A small air gripper has to hang from the lower end of a hollow robot arm. The arm is an aluminium tube, 40 × 32 mm outside with 5.5 mm corners and 28 × 20 mm inside. One of its wide walls has two 5.5 mm holes on the middle line, 9 and 23 mm above the end. Air tubes leave the tube through an opening that begins 48 mm above the end. The gripper's flat top has two M4 threads, 17 mm apart along the tube's wide side. Gripper, jaws and load weigh about 0.85 kg, and hard stops put up to 30 N on the joint. One per robot, 300 a year.

The load is small; what matters is that the gripper sits square and comes off easily. I mill one stepped block from 6061-T6 bar.

The upper part, 27.8 × 19.8 mm, slides into the tube with 0.1 mm at each side, so the tube aligns it. It is 32 mm tall, which covers both wall holes and, with the screw heads on top, stays 12 mm below the tubes' opening. Two M5 cross threads match the wall holes.

Below the tube a 10 mm base has the tube's own outline. It bears on the tube's end, so upward knocks do not load the cross screws.

Two 4.5 mm holes run through the full 42 mm. Long M4 screws from above reach the gripper's threads, and it is bolted on before the plug goes into the arm. They pass 3.75 mm clear of the M5 threads.

CAD program (build123d, mm):

```python
"""Gripper plug. z = 0 at the tube's lower end, and z points up into the tube."""

import math
from build123d import *

DOWN = (0, 0, -1)
BACK = (0, 1, 0)
CLEAR = {3: 3.4, 4: 4.5, 5: 5.5, 6: 6.6, 8: 9, 10: 11}
INNER_W, INNER_D, INNER_T, INNER_R = 40, 32, 6, 5.5
PLUG_H, PLUG_BASE, PLUG_SCREW_Z, GRIPPER_SCREW_X = 32, 10, (9, 23), 8.5


def facing(point, way, x_dir=None):
    return Plane(point, x_dir=x_dir, z_dir=way).location


def both(width, middle=0):
    return (middle - width / 2, middle + width / 2)


def rounds(points, way, d, length, mode=Mode.ADD):
    with Locations(*[facing(p, way) for p in points]):
        Cylinder(d / 2, length, align=(Align.CENTER, Align.CENTER, Align.MIN), mode=mode)


def holes(points, way, d, depth):
    rounds(points, way, d, depth, Mode.SUBTRACT)


def shape(*corners):
    """A face through corners (x, y) or (x, y, radius)."""
    ends, edges = [], []
    for k, corner in enumerate(corners):
        here = Vector(corner[:2])
        a, b = ((Vector(c[:2]) - here).normalized() for c in (corners[k - 1], corners[(k + 1) % len(corners)]))
        radius, half = corner[2] if len(corner) > 2 else 0, math.radians(a.get_angle(b)) / 2
        reach = radius / math.tan(half)
        ends.append((here + a * reach, here + (a + b).normalized() * radius * (1 / math.sin(half) - 1), here + b * reach))
    for (start, middle, end), (following, _, _) in zip(ends, ends[1:] + ends[:1]):
        if (end - start).length > 1e-6:
            edges.append(Edge.make_three_point_arc(start, middle, end))
        if (following - end).length > 1e-6:
            edges.append(Edge.make_line(end, following))
    return Face(Wire(edges))


def along(face, plane, span, mode=Mode.ADD):
    """Extrudes a face drawn on a plane between two heights above it."""
    extrude(plane.offset(min(span)) * face, amount=abs(span[1] - span[0]), dir=plane.z_dir, mode=mode)


def slab(xs, ys, radius):
    return shape(*[(x, y, radius) for x, y in ((xs[0], ys[0]), (xs[1], ys[0]), (xs[1], ys[1]), (xs[0], ys[1]))])


with BuildPart() as plug:
    along(slab(both(INNER_W), both(INNER_D), INNER_R), Plane.XY, (-PLUG_BASE, 0))
    along(slab(both(INNER_W - 2 * INNER_T - 0.2), both(INNER_D - 2 * INNER_T - 0.2), 2), Plane.XY, (0, PLUG_H))
    holes([(x, 0, PLUG_H) for x in both(2 * GRIPPER_SCREW_X)], DOWN, CLEAR[4], PLUG_H + PLUG_BASE)
    holes([(0, -INNER_D / 2, z) for z in PLUG_SCREW_Z], BACK, 5, INNER_D)

result = plug.part
```
